- Ties the tops of a bin trolley's two end frames together on one side, and serves as a side handle.
- The end frames are 25 mm tubes, 640 mm apart between axes. Their tops are level, 1,137.5 mm above the floor, and straight up to 245 mm from the trolley's middle; beyond that they curve down into legs, whose axes stand 290 mm from the middle and are straight below 1,080 mm.
- The bin's wall stands 230 mm from the middle at this height.
- When the trolley is docked, a robot's column stands 71 mm ahead of the front frame's axis.
- Porters lean or pull on it with 200 N, anywhere along its length.
- It is hosed down and wiped with disinfectant. Bought rubber plugs close the tube's ends.
- Needed: 60 a year.

On top of the frames, the bar would have a narrow place to lie in: outside the bin's wall at 230 mm, yet on the straight part of the frames, which ends at 245 mm. A 20 mm tube centred at 244 mm would rest on both frames and clear the bin by 4 mm. A 25 mm tube there would leave only 1.5 mm. Porters could lean on such a bar, but 4 mm is no room for fingers, and a hand needs about 40 mm.

So the 20 mm tube goes across the outer sides of the frames' legs, centred 312.5 mm from the middle and 1,060 mm above the floor, just below the frames' bends. The bin's wall stands 222 mm from the middle there, which leaves 80 mm for the hand. The bar stands out 20 mm past the legs.

With 200 N at mid-span and the ends taken as hinged, the moment is 200 × 640 / 4 = 32 N m. A wall of 1.5 mm gives a section modulus of 375 mm³ and 85 MPa, comfortable for 304.

Laid across the legs, the tube needs no coping: it is sawn square and welded where it crosses. Its length is 668 mm. It runs 8 mm past the front frame's axis, so the column is still 63 mm away, and 20 mm past the rear one. Nothing is drilled or bent, and stainless needs no finish.

The model, in FreeCAD:

```python
"""Top bar, drawn upright: z runs along it from its front end, and its axis is x = y = 0.
It is welded across the outer sides of the frames' legs, its axis 312.5 from the trolley's middle and 1060 above the floor."""

import FreeCAD as App
import Part
from FreeCAD import Vector

LEG_Y = 320
LEG_WALL = 1.5
TOP_BAR_D = 20
TOP_BAR_OVER = (8, 20)
length = 2 * LEG_Y + sum(TOP_BAR_OVER)

outer = Part.makeCylinder(TOP_BAR_D / 2, length)
bore = Part.makeCylinder(TOP_BAR_D / 2 - LEG_WALL, length)

result = outer.cut(bore)
Part.show(result)
```
